This wheel speeds up the last stage of a toy's clockwork, from a slow shaft to the governor's shaft.

- It drives a brass pinion of 8 leaves, module 0.4, 20 degree involute, 4.15 mm across the tips and cut with a +0.3 profile shift. The axes are 9.0 mm apart.
- The pinion's leaves cover 1.7 mm of shaft length, and the wheel runs within them.
- Its own shaft offers a 1.9 mm square with 0.4 mm corner radii against a flat shoulder. The end of the square is staked over the wheel.
- Torque: 9 N mm at worst, at 76 rpm, always in the same direction.
- A fixed strap of the motor's frame comes within 7.9 mm of the wheel's axis.
- Oiled once, dry rooms.
- 50,000 wheels a year, from a press shop.

The centres settle the tooth count: 2 x 9.0 / 0.4 = 45 teeth in all, less the pinion's 8, leaves 37. The pinion's +0.3 shift is answered with -0.3 here, so the centres stay at 9.0 mm. The wheel is then 15.4 mm across and clears the frame's strap by 0.2 mm.

At 9 N mm the tooth force is 9/7.4 = 1.2 N. On a tooth 0.9 mm high and 0.49 mm thick at the pitch line, a 0.5 mm sheet sees about 54 MPa in bending. Plain DC01 bears that, so the wheel is stamped, teeth and hole together, then tumbled and zinc plated. Teeth are thinned by 0.05 mm for backlash.

The hole is a 1.95 mm square, 0.05 mm over the shaft's. It slides on by hand, and its flats take the torque instead of the staking.

CAD program (CadQuery, mm):

```python
"""Second gear."""

from math import acos, cos, degrees, pi, radians, sin, tan
import cadquery as cq

PLATE = 0.5  # steel of motor plates, wheels and legs
MODULE = 0.4
SECOND_TEETH = 37
SHIFT = 0.3
BACKLASH = 0.05


def polar(radius, angle):
    return radius * cos(radians(angle)), radius * sin(radians(angle))


SLIDE = 0.05
WHEEL_SQUARE = 1.9
WHEEL_SQUARE_R = 0.4


def gear_outline(teeth, shift):
    """Involute teeth of 20 degrees; one tooth points along +x."""
    pitch_r, pressure = MODULE * teeth / 2, radians(20)
    base_r, root_r, tip_r = pitch_r * cos(pressure), pitch_r + MODULE * (shift - 1.25), pitch_r + MODULE * (1 + shift)
    involute = lambda a: tan(a) - a
    half = lambda r: degrees((MODULE * (pi / 2 + 2 * shift * tan(pressure)) - BACKLASH) / (2 * pitch_r) + involute(pressure) - involute(acos(min(base_r / r, 1))))
    middle_r = (base_r + tip_r) / 2
    outline = cq.Workplane("XY").moveTo(*polar(root_r, -half(base_r)))
    for k in range(teeth):
        a = 360 * k / teeth
        if k > 0:
            outline = outline.lineTo(*polar(root_r, a - half(base_r)))
        outline = (
            outline.lineTo(*polar(base_r, a - half(base_r)))
            .threePointArc(polar(middle_r, a - half(middle_r)), polar(tip_r, a - half(tip_r)))
            .lineTo(*polar(tip_r, a + half(tip_r)))
            .threePointArc(polar(middle_r, a + half(middle_r)), polar(base_r, a + half(base_r)))
            .lineTo(*polar(root_r, a + half(base_r)))
        )
    return outline.close()


WHEEL_HOLE = WHEEL_SQUARE + SLIDE

hole = (
    cq.Workplane("XY")
    .box(WHEEL_HOLE, WHEEL_HOLE, PLATE, centered=(True, True, False))
    .edges("|Z")
    .fillet(WHEEL_SQUARE_R)
)

result = gear_outline(SECOND_TEETH, -SHIFT).extrude(PLATE).cut(hole)
```
